Eleven motor controllers have to be held and cooled inside an underwater vehicle's housing. They give off about 18 W together. Dimensions in mm, x across from the middle, z away from the mounting face.

- Each controller is 7 wide, 32 long and 17 high. Its leads leave at one end of the 32 mm and its motor plug at the other, so both ends stay open.
- The leads come from terminals spaced 10 apart, centred on x 0.
- The mounting face is a cool metal block with M3 threads at x ±57.5, midway along the controllers, 7 deep.
- That face lies 8 off the axis of a 138 bore, through which the loaded rack must slide.
- A single controller must be replaceable.
- One rack a year.

Laid flat in one row, eleven controllers take 187 mm, more than the bore, and a second row would stand in the way of the first one's leads or plugs. Stood on edge at the terminals' own 10 mm spacing they fit in one row, and the metal between them can draw heat from both flanks. That makes a comb.

It is milled from 6061-T6 flat bar, 122 x 32 x 15 mm. Each slot is 7.2 mm wide, 0.1 mm clear a side, and runs the full length so that both ends stay open. Teeth of 2.8 mm are left between slots. The floor is 3 mm thick, and heat-conducting tape holds each controller to it. One repeated cut makes all eleven slots.

The controllers stand 5 mm above the teeth. At that depth, 28 mm off the axis, the bore is still 126 mm wide, against 107 mm over the row. The solid ends, 7.4 mm wide, take the two M3 screws.

CAD program (CadQuery, mm):

```python
"""Controller rack. A comb that takes the speed controllers' heat; z = 0 on the heat block"""

import cadquery as cq

SIDES = (1, -1)
CONTROLLERS, CONTROLLER_PITCH, CONTROLLER, CONTROLLER_PLAY = 11, 10, (7, 32, 17), 0.2
CONTROLLER_XS = [(k - (CONTROLLERS - 1) / 2) * CONTROLLER_PITCH for k in range(CONTROLLERS)]
RACK_W = 122
RACK_H = 15
RACK_BASE = 3
RACK_SCREW_X = 57.5
CLEAR = {2.5: 2.9, 3: 3.4, 4: 4.5, 5: 5.5, 6: 6.4}

width, length, _ = CONTROLLER

slots = (
    cq.Workplane("XY")
    .workplane(offset=RACK_BASE)
    .pushPoints([(x, 0) for x in CONTROLLER_XS])
    .rect(width + CONTROLLER_PLAY, length)
    .extrude(RACK_H)
)
screws = (
    cq.Workplane("XY")
    .pushPoints([(s * RACK_SCREW_X, 0) for s in SIDES])
    .circle(CLEAR[3] / 2)
    .extrude(RACK_H)
)
rack = (
    cq.Workplane("XY")
    .box(RACK_W, length, RACK_H, centered=(True, True, False))
    .cut(slots)
    .cut(screws)
)

result = rack
```
